Please design the collector for the first and last cell group of a battery. It gathers 5 A from each of four cells and hands 20 A to a copper bar.

Take the middle of the row as origin, x along it, z = 0 at 0.25 mm above the cell ends. Cells sit at 20.2 mm pitch. Positive caps are 8 mm across, in paper rings of 12 mm bore whose tops are at z = 0; 15 mm² per cell must stay open for gas.

The copper bar is 4.5 mm wide and lies on the outer face, from y = 4.5 to 9, starting at x = -34.3 and leaving at the +x end. The holder's channel runs from y = -4.3 to 9.3, and along x right out to the holder's edges at ±40.8. A sensing wire carrying well under 1 A attaches outside the -x edge, beyond the holder's end at z = -7.

The cells tolerate only an instant of heat. Yearly need: 60,000.

The strip needs two zones side by side: one joined to the cells, one for the bar. It is stamped from 0.2 mm nickel, which can be resistance welded to the cells in an instant.

The outline is 68.6 x 13 mm, from y = -4 to 9. The bar gets its full 4.5 mm land along the whole strip, so each cell's current crosses the strip's width, not its length, before it reaches copper.

Two dimples per cell, 0.25 mm deep, reach down to its end, through the paper ring on the positive side. Their edges end at y = 3.55, almost 1 mm short of the bar. A 13 x 1.2 mm slot between them drives the weld current through the cell's end. The open edge and the slot's ends leave about 17 mm² for gas.

The end slot runs on into the 4 mm sensing tab and leaves two 1.4 mm legs, ample for a sensing current. The tab folds down 13 mm, 6 mm of it past the holder.

The model, in FreeCAD:

```python
"""End strip."""

import math

import FreeCAD as App
import Part
from FreeCAD import Vector

COLUMNS = 4
PITCH = 20.2
POCKET_D = 18.6
HOLDER_WALL = 1.2
HOLDER_W = (COLUMNS - 1) * PITCH + POCKET_D + 2 * HOLDER_WALL
COLUMN_X = [(k - (COLUMNS - 1) / 2) * PITCH for k in range(COLUMNS)]
PAPER = 0.25
CORNER_R = 1
NICKEL_T = 0.2
RAIL_W = 8
RAIL_L = (COLUMNS - 1) * PITCH + RAIL_W
DIMPLE_D, DIMPLE_PITCH, WELD_SLOT = 2, 4.6, (13, 1.2)
TAB_W, TAB_L, TAB_R, TAB_PLAY = 4, 13, 0.4, 0.4
TAB_X = HOLDER_W / 2 + TAB_PLAY
BUS_EDGE = 9


def folded(start, fold, length, width, thickness, radius):
    """A strip along x whose end is folded down over the holder's edge as a solder tab."""
    def point(x, z):
        return Vector(x, -width / 2, z)

    def bend(r):
        x, z = fold - radius, -radius
        d = r * math.sqrt(0.5)
        return Part.Arc(point(x, z + r), point(x + d, z + d), point(x + r, z)).toShape()

    inner = Part.makePolygon([point(start, 0), point(fold - radius, 0)])
    end = Part.makePolygon([point(fold, -radius), point(fold, -length), point(fold + thickness, -length), point(fold + thickness, -radius)])
    outer = Part.makePolygon([point(fold - radius, thickness), point(start, thickness), point(start, 0)])
    section = Part.Wire(inner.Edges + [bend(radius)] + end.Edges + [bend(radius + thickness)] + outer.Edges)
    return Part.Face(section).extrude(Vector(0, width, 0))


def slot(length, width, height):
    """A slot along x, centred on the origin."""
    x, r = (length - width) / 2, width / 2
    outline = Part.Wire([
        Part.LineSegment(Vector(-x, -r, 0), Vector(x, -r, 0)).toShape(),
        Part.Arc(Vector(x, -r, 0), Vector(x + r, 0, 0), Vector(x, r, 0)).toShape(),
        Part.LineSegment(Vector(x, r, 0), Vector(-x, r, 0)).toShape(),
        Part.Arc(Vector(-x, r, 0), Vector(-x - r, 0, 0), Vector(-x, -r, 0)).toShape(),
    ])
    return Part.Face(outline).extrude(Vector(0, 0, height))


def nickel(plate, rows):
    """A plate with a balance tab. At each cell two weld dimples stand astride a long slot, which sends the weld current through the cell's end."""
    tab = folded(COLUMN_X[-1], TAB_X, TAB_L, TAB_W, NICKEL_T, TAB_R)
    plate = plate.fuse(tab.rotated(Vector(0, 0, 0), Vector(0, 0, 1), 180)).removeSplitter()
    cells = [Vector(x, (k - (rows - 1) / 2) * PITCH, 0) for x in COLUMN_X for k in range(rows)]
    dimples = [cell + Vector(0, side * DIMPLE_PITCH / 2, -PAPER) for cell in cells for side in (-1, 1)]
    bumps = [Part.makeCone(DIMPLE_D / 2, DIMPLE_D / 2 + PAPER, PAPER, p) for p in dimples]
    hollows = [bump.translated(Vector(0, 0, NICKEL_T)) for bump in bumps]
    slots = [slot(*WELD_SLOT, NICKEL_T).translated(cell) for cell in cells]
    plate = plate.multiFuse(bumps).removeSplitter()
    return plate.cut(hollows).cut(slots).removeSplitter()


strip = Part.makeBox(RAIL_L, BUS_EDGE + RAIL_W / 2, NICKEL_T, Vector(-RAIL_L / 2, -RAIL_W / 2, 0))
strip = strip.makeFillet(CORNER_R, [e for e in strip.Edges if abs(e.BoundBox.ZLength - NICKEL_T) < 0.01])

result = nickel(strip, 1)
Part.show(result)
```
